The cylinder of this air hammer is a separate liner inside the barrel. A steel piston, 18.97 mm in diameter, runs in it at about 10 m/s with no rings, on oily air at 6.3 bar.

Measure forward from the barrel's rear face. The barrel's bore is 25 mm and ends at 106 mm; its mouth is chamfered to 28 mm. It has 7 mm exhaust holes on two opposite sides, at 52 and 72 mm. A 3 mm pin at 20 mm, on one of those sides, reaches in to a radius of 11.3 mm.

Behind the barrel the liner is clamped against a flat valve, 31.2 mm across, inside a sleeve with an M33 × 1.5 thread. The valve has two 3.5 mm air holes on a 24.5 mm circle, square to the exhaust line. Two 2 mm dowels on a 25.1 mm circle, on the exhaust line, stand out 2.2 mm. Air must pass between those holes and the liner's front end. We can't drill long, slender holes. 20,000 a year.

A ringless piston needs a hard, true bore, so I use 42CrMo4 at 52 HRC, ground to 19 mm inside.

The air path is two flats milled 21.6 mm apart. Each leaves a 14 mm² passage against the barrel's bore, with no deep drilling. The wall there is 1.3 mm, and 6.3 bar stresses it to only 0.63 × 9.5 / 1.3 = 5 MPa.

A flange, 31.2 mm across and 4 mm thick, is clamped between barrel and valve. Both faces are ground because they seal. Two 3.5 mm holes through it join the flats to the valve. The dowel holes are 2.2 mm wide and 2.6 mm deep, midway across the flange, with 1.95 mm of steel on either side.

The body is 24.98 mm outside and ends 0.5 mm short of the barrel's step, so only the flange sets its position. Exhaust ports are 6 mm, inside the barrel's 7 mm. A 3.5 mm blind hole takes the pin and keeps them in line. A relief under the flange lets the grinding wheel run out.

The model, in OpenSCAD:

```openscad
/*
Cylinder liner. Two holes in its flange join the flats to the return holes of the valve.

The liner's front end lies at z = 0 and z points back; the barrel's rear face is at z = 105.5.
GALLERY_Z, LINER_Z, LINER_PIN_Z and EXHAUST_Z are measured back from the barrel's front end.
*/

$fn = 96;
eps = 0.01;

SNUG = 0.02;
SEAL_W = 2;  // width of the grinding relief under the flange
BARREL_L = 145;
GALLERY_Z = 39;
CYLINDER_D = 19;
LINER_D = 25;
LINER_FLATS = 21.6;
LINER_RELIEF_D = 24.4;
LINER_Z = GALLERY_Z + 0.5;
FLANGE_L = 4;  // the flange is clamped between barrel and valve
FLANGE_DOWEL_L = 2.6;
LINER_L = BARREL_L + FLANGE_L - LINER_Z;
LINER_PIN_L = 5;
LINER_PIN_Z = 125;
LINER_DIMPLE_R = 11.1;
EXHAUST_D = 6;
EXHAUST_Z = [73, 93];
VALVE_D = 31.2;
HOLE_CIRCLE = 24.5;
RETURN_D = 3.5;
DOWEL_HOLE = 2.2;
DOWEL_CIRCLE = (CYLINDER_D + VALVE_D) / 2;  // midway across the liner's flange, 1.5 diameters from bore and rim

d = LINER_D - SNUG;
flange = LINER_L - FLANGE_L;

// Half section of a round piece, from [diameter, z] corners.
module section(corners) {
    polygon([for (c = corners) [c[0] / 2, c[1]]]);
}

// Two opposite holes, sunk into the rear face of the flange.
module flange_holes(hole, circle, depth, angle) {
    for (a = [angle, angle + 180])
        rotate(a)
            translate([circle / 2, 0, LINER_L - depth])
                cylinder(d = hole, h = depth + eps);
}

module body() {
    intersection() {
        rotate_extrude()
            section([
                [0, 0], [d - 0.4, 0], [d, 0.8], [d, flange - SEAL_W],
                [LINER_RELIEF_D, flange - SEAL_W], [LINER_RELIEF_D, flange + eps], [0, flange + eps]
            ]);
        cube([LINER_FLATS, 2 * LINER_D, 2 * LINER_L], center = true);
    }
    translate([0, 0, flange])
        cylinder(d = VALVE_D, h = FLANGE_L);
}

difference() {
    body();

    translate([0, 0, -eps])
        cylinder(d = CYLINDER_D, h = LINER_L + 2 * eps);

    flange_holes(RETURN_D, HOLE_CIRCLE, FLANGE_L + 0.5, 0);
    flange_holes(DOWEL_HOLE, DOWEL_CIRCLE, FLANGE_DOWEL_L, 90);

    for (z = EXHAUST_Z)
        translate([0, 0, z - LINER_Z])
            rotate([90, 0, 0])
                cylinder(d = EXHAUST_D, h = LINER_D + 2, center = true);

    translate([0, LINER_DIMPLE_R, LINER_PIN_Z - LINER_Z])
        rotate([-90, 0, 0])
            cylinder(d = RETURN_D, h = LINER_PIN_L);
}
```
